- Job: one of two toothed jaws of a pneumatic sprue gripper. A piston swings it by 20°, and it swings the other jaw by the same angle the opposite way.
- Datum: its pivot, jaws shut; x toward the other jaw, y toward the tips.
- Pivot: hardened 4 mm m6 pin, in a slot 12.25 mm wide.
- Piston: axis at y = −21.5. Its steel-lined pocket is 7.3 mm wide up to y = −17.5 and relieved to 9.4 mm above that, and its middle moves from x = 3.6 to 11.0. The lining's floor is at y = −26.2.
- Two 22 mm cups round that axis have their mouths at x = 2.5 and 11.5; the piston is reached between them.
- Other jaw: pivot at x = 14, with a 4.5 mm lobe at (7.0, −1.2). Its teeth have a 3 mm pitch and are 1.5 mm deep, with the gap nearest the tip at y = 42.8, and must interlock.
- A 3 mm screw stands at (−6.5, −1.9).
- Sprues: 4 to 12 mm, at y = 30. The tip is at y = 43.6.
- Load: 251 N from the piston; half the torque passes to the lobe.
- Greased once, 5 to 60 °C, 2 cycles a second. 3,000 a year.

The 251 N on a tail that must stay narrow calls for 7075-T6, milled from flat bar and hard anodised so that its bore, socket and tail can slide. It is 12.1 mm thick, which leaves side play in the slot after coating.

The tail fills the room that it sweeps between the cups. Near its root it is 4.7 mm wide, and 251 N at 10.4 mm gives 59 MPa there. The head is 7 mm wide, and its flanks are crowned at 8 mm radius so that they roll and slide on the lining as the jaw tilts by 10° each way.

The socket is 4.65 mm wide, 7.05 mm from the pivot. Hollow flanks of 3 mm radius cradle the lobe and spread its 387 N. A horn carries the upper flank on past the place where the lobe bears.

The bore is 4.1 mm before coating. The face has thirteen teeth and leans 4.5°, so the tips meet first. The hub's back is relieved to clear the screw.

The part in CadQuery (millimetres):

```python
"""Driving jaw."""

import math
import cadquery as cq

DIE_R = 0.4  # the heel's corner
LEAD = 0.3
PIVOT_PITCH, PIVOT_AT = 14, 40
PIVOT_BORE_D = 4.1
JAW_T, JAW_EDGE, SWING = 12.1, 0.3, 20
LENGTH = 83.6
TIP_W, TIP_R = 3.7, 3
HEEL = (-9.2, 3.6)
HUB_R = 4.7
GRIP_ANGLE, TOOTH_PITCH, TOOTH_DEPTH, TOOTH_R, TOOTH_COUNT = 4.5, 3, 1.5, 0.2, 13
FIRST_TOOTH = (PIVOT_PITCH / 2 - 0.04, 42.75)  # on the teeth's middle line, where the flanks just meet when shut
LOBE_D = 4.5
SOCKET_AT, SOCKET_W, SOCKET_EDGE = 7.05, 4.65, 0.3  # its middle from the pivot
SOCKET_FLANK_R, SOCKET_FLOOR_R = 3, 2.3  # hollow flanks cradle the lobe and halve the pressure on it
TAIL_R, TAIL_ANGLE = 22.6, 9.1  # the middle of the tail's head
TAIL_HEAD_W, TAIL_HEAD_L, TAIL_HEAD_EDGE = 7, 6, 1
TAIL_FLANK_R, TAIL_FLANK_ANGLE = 8, 14  # crowned flanks spread the load on the liner
DRIVING_ROOT = [(4.2, 4.7, 1.8), (7.5, 3.5, 1.2), (8.8, 0, 0)]  # the horn carries the socket's flank on past where the lobe bears when shut
SCREW_RELIEF = (-HUB_R, 1.5, 1.8)  # the open jaw stays clear of the cheek screw
TAIL_FRONT = [(7.5, -3.2, 0), (7.7, -11.4, 8), (5.6, -17.2, 3)]  # the tail fills the gap that it sweeps between the cups
TAIL_BACK = [(1.3, -18.5, 3), (1.65, -15.1, 2), (2.85, -13.6, 1.7), (2.85, -9.1, 2), (-HUB_R, -9.1, 4)]


def polar(radius, angle):
    return radius * math.cos(math.radians(angle)), radius * math.sin(math.radians(angle))


TIP = (PIVOT_PITCH / 2 - TIP_W, LENGTH - PIVOT_AT)
TAIL_HEAD = polar(TAIL_R, TAIL_ANGLE - 90)
LOBE_ANGLE = -SWING / 2  # lobe and socket pass the line of the pivots at half stroke
LOBE_R = PIVOT_PITCH / 2 / math.cos(math.radians(LOBE_ANGLE))  # keeps the jaws at 1:1 within 0.15 degrees
LOBE = polar(LOBE_R, LOBE_ANGLE)


def rounded_outline(corners):
    """A closed outline through (x, y, corner radius); the first corner is sharp."""
    points = [cq.Vector(x, y) for x, y, _ in corners]
    outline = cq.Workplane("XY").moveTo(points[0].x, points[0].y)
    for i in range(1, len(corners)):
        corner, radius = points[i], corners[i][2]
        if radius == 0:
            outline = outline.lineTo(corner.x, corner.y)
            continue
        back = (points[i - 1] - corner).normalized()
        ahead = (points[(i + 1) % len(points)] - corner).normalized()
        half = back.getAngle(ahead) / 2
        start = corner + back * (radius / math.tan(half))
        middle = corner + (back + ahead).normalized() * (radius / math.sin(half) - radius)
        end = corner + ahead * (radius / math.tan(half))
        outline = outline.lineTo(start.x, start.y).threePointArc((middle.x, middle.y), (end.x, end.y))
    return outline.close()


def grip_teeth(first):
    """Corners of the toothed face from the tip to the root; first is 1 if it starts with a tooth, -1 with a gap."""
    along, out = cq.Vector(*polar(1, -90 - GRIP_ANGLE)), cq.Vector(*polar(1, -GRIP_ANGLE))
    line = [
        cq.Vector(*FIRST_TOOTH) + along * (k * TOOTH_PITCH / 2) + out * (first * (-1) ** k * TOOTH_DEPTH / 2)
        for k in range(-1, 2 * TOOTH_COUNT - 1)
    ]
    line[0] = line[1] + (line[0] - line[1]) * ((TIP[1] - line[1].y) / (line[0].y - line[1].y))
    return [(p.x, p.y, TOOTH_R) for p in line]


def finger(first):
    """Corners from the hub round the heel, back and tip, and down the toothed face."""
    return [SCREW_RELIEF, (*HEEL, DIE_R), (*TIP, TIP_R), *grip_teeth(first)]


def tail_head():
    """Corners of the crowned head from front to back; it stands square in the piston at half stroke."""
    slope = math.radians(TAIL_FLANK_ANGLE)
    crown = TAIL_HEAD_W / 2 + TAIL_FLANK_R * (1 / math.cos(slope) - 1)
    end, half = crown - TAIL_HEAD_L / 2 * math.tan(slope), TAIL_HEAD_L / 2
    corners = [(end, half, TAIL_HEAD_EDGE), (crown, 0, TAIL_FLANK_R), (end, -half, TAIL_HEAD_EDGE), (-end, -half, TAIL_HEAD_EDGE), (-crown, 0, TAIL_FLANK_R)]
    across, along = cq.Vector(*polar(1, -SWING / 2)), cq.Vector(*polar(1, 90 - SWING / 2))
    points = [(cq.Vector(*TAIL_HEAD) + across * x + along * y, r) for x, y, r in corners]
    return [(p.x, p.y, r) for p, r in points]


def driving_body():
    middle = cq.Vector(*polar(SOCKET_AT, LOBE_ANGLE))
    offset = cq.Vector(*polar(SOCKET_FLANK_R - SOCKET_W / 2, LOBE_ANGLE + 90))
    socket = (
        cq.Sketch()
        .push([(middle - offset).toTuple()])
        .circle(SOCKET_FLANK_R)
        .reset()
        .push([(middle + offset).toTuple()])
        .circle(SOCKET_FLANK_R, mode="i")
        .reset()
        .vertices("<X")
        .fillet(SOCKET_FLOOR_R)
        .reset()
    )
    body = rounded_outline(TAIL_FRONT + tail_head() + TAIL_BACK + finger(1) + DRIVING_ROOT).extrude(JAW_T / 2, both=True)

    # Socket for the other jaw's lobe
    body = body.cut(cq.Workplane("XY").placeSketch(socket).extrude(JAW_T, both=True))
    return (
        body.edges("|Z")
        .filter(lambda e: e.Center().x > PIVOT_PITCH / 2 and math.dist((e.Center().x, e.Center().y), LOBE) < LOBE_D * 0.6)
        .fillet(SOCKET_EDGE)
    )


below = cq.Vector(*HEEL) * 2 - cq.Vector(*TIP)
blank = (
    rounded_outline([(below.x, below.y, 0), (PIVOT_PITCH, below.y, 0), (PIVOT_PITCH, TIP[1], 0), (*TIP, TIP_R)])
    .extrude(JAW_T / 2, both=True)
    .faces("|Z")
    .edges()
    .chamfer(JAW_EDGE)
)

result = (
    blank.intersect(driving_body())
    .faces(">Z")
    .workplane(origin=(0, 0, 0))
    .cskHole(PIVOT_BORE_D, PIVOT_BORE_D + 2 * LEAD, 90)
    .faces("<Z")
    .workplane(origin=(0, 0, 0))
    .cskHole(PIVOT_BORE_D, PIVOT_BORE_D + 2 * LEAD, 90)
)
```
